- Squeezes the packing round a sliding valve blade, and is retightened by spanner as the packing wears.
- Datum: top face of the valve body; blade in the centre.
- Packing box: 110 × 19, corner radius 7.5, before a 0.12 epoxy coat on its walls. The packing's top is 3 below the datum when new, and at least 4 mm of take-up is wanted.
- Blade: 98 × 7, edges rounded 1.5. It must never rub on this part.
- Two M10 studs, 69 each side of the centre, pulling 1.5 kN each.
- The blade's drive fork comes down to 26 above the datum, and a switch flag bolted to it crosses this part at 24. Both can be set 2 lower.
- The yoke plates stand 16.5 each side of the centre line, from 55 outwards.
- Hosed down, with sewage seeping at times.
- 1,500 pieces a year.

A flange with a thin oblong nose and a long slot through both is slow to mill from solid. Investment casting gives the shape directly, bar some grinding at the ends of the nose and slot, and the steel is then epoxy coated.

The nose is 109.2 × 18.2, so bare it has 0.4 mm a side in the box. Coats of 0.12 on the nose and on the box leave 0.16, so the nose may be cast at most 0.3 too long or too wide. Casting holds that on the width, but can miss the length by 0.5: each nose is gauged before coating, and its ends are ground where it is too long. The slot is 99.4 × 8.4, which leaves 0.7 to the blade, or 0.58 when coated: the nose meets the box before the slot can meet the blade. A slot cast over 0.3 too short is ground out: at 0.3 short it leaves 0.43, and a nose 0.5 too short can move 0.41. The nose wall comes out at 4.9 mm all round, which casts evenly.

The nose is 8 long and starts 3 deep, so 5 mm stays under the flange. The 1 mm fillet at the nose's root can meet the box's edge in the last millimetre, so 4 mm of take-up is sure, just what is wanted. The flange is 160 long, 36 wide over the box and 24 at the ends. Its taper passes the yoke plates by 0.5. At 13 thick, the stud pull bends its slotted middle to about 60 MPa, and its top stays 6 below the fork and 4 below the flag when they are set lowest. The stud holes are 12.

The part in OpenSCAD (millimetres):

```openscad
// Gland. z = 0 is the flange's underside, 5 above the body's top face when the packing is new.
// TOP_Z (the body's top face) and GLAND_Z (the flange's underside) are heights above the pipe's axis.

$fn = 96;

STUD_X = 69;
TOP_Z = 123;
BLADE_W = 98;
BLADE_T = 7;
EDGE_R = 1.5;
PACKING = 6;
NOSE_IN = 3;
NOSE_PLAY = 0.4;
GLAND_PLAY = 0.7;
GLAND_Z = 128;
GLAND_H = 13;
GLAND_END = [80, 12];
GLAND_WAIST = [42, 18];
GLAND_R = 8;
GLAND_HOLE = 12;
BOX = [BLADE_W + 2 * PACKING, BLADE_T + 2 * PACKING, EDGE_R + PACKING];

FILLET = 1;
STEP = 90 / 8;  // angle between the slices of a fillet
eps = 0.01;

module rectangle_rounded(w, h, r) {
    offset(r = r) square([w - 2 * r, h - 2 * r], center = true);
}

// Flange outline, drawn in by inset
module flange(inset = 0) {
    x1 = GLAND_END[0];
    y1 = GLAND_END[1];
    x2 = GLAND_WAIST[0];
    y2 = GLAND_WAIST[1];
    offset(r = GLAND_R - inset) offset(delta = -GLAND_R)
        polygon([[x1, -y1], [x1, y1], [x2, y2], [-x2, y2],
                 [-x1, y1], [-x1, -y1], [-x2, -y2], [x2, -y2]]);
}

// Flange with its top and bottom edges rounded
module flange_body() {
    hull()
        for (a = [0 : STEP : 90]) {
            z = FILLET * (1 - sin(a));
            translate([0, 0, z])
                linear_extrude(GLAND_H - 2 * z)
                    flange(FILLET * (1 - cos(a)));
        }
}

// Nose outline grown by grow, from z up into the flange
module nose_slice(z, grow = 0) {
    translate([0, 0, z])
        linear_extrude(FILLET - z)
            rectangle_rounded(BOX[0] - 2 * NOSE_PLAY + 2 * grow,
                              BOX[1] - 2 * NOSE_PLAY + 2 * grow,
                              BOX[2] - NOSE_PLAY + grow);
}

// Nose with a fillet where it meets the flange
module nose() {
    nose_slice(TOP_Z - NOSE_IN - GLAND_Z);
    for (a = [0 : STEP : 90 - STEP])
        hull()
            for (b = [a, a + STEP])
                nose_slice(-FILLET * (1 - sin(b)), FILLET * (1 - cos(b)));
}

difference() {
    union() {
        flange_body();
        nose();
    }
    translate([0, 0, -GLAND_H])
        linear_extrude(2 * GLAND_H + eps) {
            rectangle_rounded(BLADE_W + 2 * GLAND_PLAY, BLADE_T + 2 * GLAND_PLAY, EDGE_R + GLAND_PLAY);
            for (x = [STUD_X, -STUD_X])
                translate([x, 0]) circle(GLAND_HOLE / 2);
        }
}
```
